Two ball screw bearings, 28 mm across outside, stand 0.6 mm proud of their seat in an end plate, and something must hold their outer rings there against a peak thrust of 1,080 N without touching the inner rings or the 16 mm screw. The end plate has four M3 threads on 34 x 23 mm around the screw's axis. From the same axis, rubber buffers begin 24 mm to either side and rail tops lie 19 mm below. With the buffers pressed to half their length, the moving slider comes within 7.5 mm of the end plate; the space is closed and dry, and 150 pieces a year are wanted.

The piece is a flat ring with four holes, so it is cut by laser from C45 steel. Both faces are then ground, because it must press evenly all round the bearing, and it is blackened against rust.

The bore is 24 mm. It leaves a band 2 mm wide on the outer ring and stays 4 mm clear of the screw. The outline, 44 x 36 mm with 3 mm corners, fits between the buffers and above the rails.

The cap never touches the end plate: it bridges the 0.6 mm gap, so all the screws' pull goes into the bearings. That bends it between ring and screws, over about 7 mm. Steel 3.8 mm thick is three times as stiff there as aluminium of the same thickness. It can't be thicker: with the gap and the 3 mm screw heads it stands 0.6 + 3.8 + 3 = 7.4 mm out, 0.1 mm clear of the slider. To hold the rings against peak thrust, each M3 screw must pull with more than 1,080 / 4 = 270 N.

The cap can't take the usual 1.2 N m on its screws. It is weakest above and below the bore, in two bridges 6 mm wide with a section modulus of 2 x 6 x 3.8² / 6 = 28.9 mm³. The two screws on each side would pull with 2,000 N each, at least 3 mm outside the ring: 4,000 x 3 / 28.9 = 415 MPa, and C45 yields at about 340 MPa. So the drawing calls for 0.25 N m and thread lock. That gives about 420 N a screw, or 1,680 N in all against 1,080 N. Even if the ring presses evenly all round, on average 8.7 mm inside the screws, the bridges then see 840 x 8.7 / 28.9 = 253 MPa. In a cap only 33 mm high they would be 4.5 mm wide and see 337 MPa, which leaves nothing for a screw that pulls harder than reckoned.

CAD program (CadQuery, mm):

```python
"""Y bearing cap."""

import cadquery as cq

CLEARANCE = {3: 3.4, 4: 4.5, 5: 5.5, 6: 6.6, 8: 9.0}  # ISO 273 medium
BEARINGS = {"7002": (15, 32, 9), "7001": (12, 28, 8), "7000": (10, 26, 8), "6002": (15, 32, 9), "6000": (10, 26, 8), "608": (8, 22, 7)}
BEARING_CAP_T = 3.8

fixed = "7001"
bearing_cap = (44, 36)
cap_screws = (3, 34, 23)

size, dx, dy = cap_screws
bore = BEARINGS[fixed][1] - 4
t = BEARING_CAP_T

# the drawing calls for 0.25 N m and thread lock on these screws; 1.2 N m would bend the cap
result = (
    cq.Workplane("XY")
    .rect(*bearing_cap)
    .extrude(t)
    .edges("|Z")
    .fillet(3)
    .faces(">Z")
    .workplane(origin=(0, 0, t))
    .hole(bore)
    .faces(">Z")
    .workplane(origin=(0, 0, t))
    .rarray(dx, dy, 2, 2)
    .hole(CLEARANCE[size])
)
```
